Fixed to a shock absorber's 12 mm rod, this collar backs up a polyurethane buffer that stops the rod's outward travel with 3,000 N. From the rod's lower shoulder as zero, the rod has a groove 10.8 mm in diameter from 10 to 13 mm, the valve parts end at 0, and the buffer's underside belongs at 17.5 mm; the buffer is 20 mm across and swells to 23.5 mm under load. All this moves in oil inside a 25 mm bore that the collar must not touch, and it goes on after the rod, ground to 11.93 mm, is chromed and polished to 12 f7; 30,000 a year.

After chroming, welding is out, so the collar holds by form. It is cold headed from soft C10C steel, slipped over the rod with a 12.03 mm bore, and its neck is swaged into the groove.

The groove's flank offers π/4 x (11.93² - 10.8²) = 20 mm², so 3,000 N bears with 149 MPa. The neck is 15 mm across, a wall of 1.5 mm that can be pressed in without cracking.

The flange is 23.5 mm across, as wide as the squeezed buffer, so the plastic isn't cut by an edge. It leaves 0.75 mm a side to the bore for oil to pass. At 3 mm thick it sees 3,000 / (π x 15 x 3) = 21 MPa in shear where it meets the neck.

The whole collar is 9 mm high, which puts its lower end 8.5 mm above the valve parts.

CAD program (FreeCAD, mm):

```python
"""Rebound collar, drawn as swaged onto the rod.

z = 0 is its lower end, 8.5 mm above the rod's lower shoulder; the flange is on top, towards the buffer.
"""

import FreeCAD as App
import Part
from FreeCAD import Vector

PLAY = 0.1  # on the diameter, where one piece slips over another
ROD_D = 11.93  # ground size; chrome takes up about half of the play
ROD_GROOVE_D, ROD_GROOVE_W = 10.8, 3  # the collar is swaged into it
COLLAR_D, COLLAR_T, COLLAR_NECK_D, COLLAR_H, COLLAR_GROOVE_Z = 23.5, 3, 15, 9, 1.5


def ring(outer, bore, height, z):
    base = Vector(0, 0, z)
    return Part.makeCylinder(outer / 2, height, base).cut(
        Part.makeCylinder(bore / 2, height, base)
    )


bore = ROD_D + PLAY
dent = bore - ROD_GROOVE_D
groove_top = COLLAR_GROOVE_Z + ROD_GROOVE_W

collar = (
    ring(COLLAR_NECK_D, bore, COLLAR_GROOVE_Z, 0)
    .multiFuse(
        [
            ring(COLLAR_NECK_D - dent, ROD_GROOVE_D, ROD_GROOVE_W, COLLAR_GROOVE_Z),
            ring(COLLAR_NECK_D, bore, COLLAR_H - groove_top, groove_top),
            ring(COLLAR_D, bore, COLLAR_T, COLLAR_H - COLLAR_T),
        ]
    )
    .removeSplitter()
)

result = collar
Part.show(result)
```
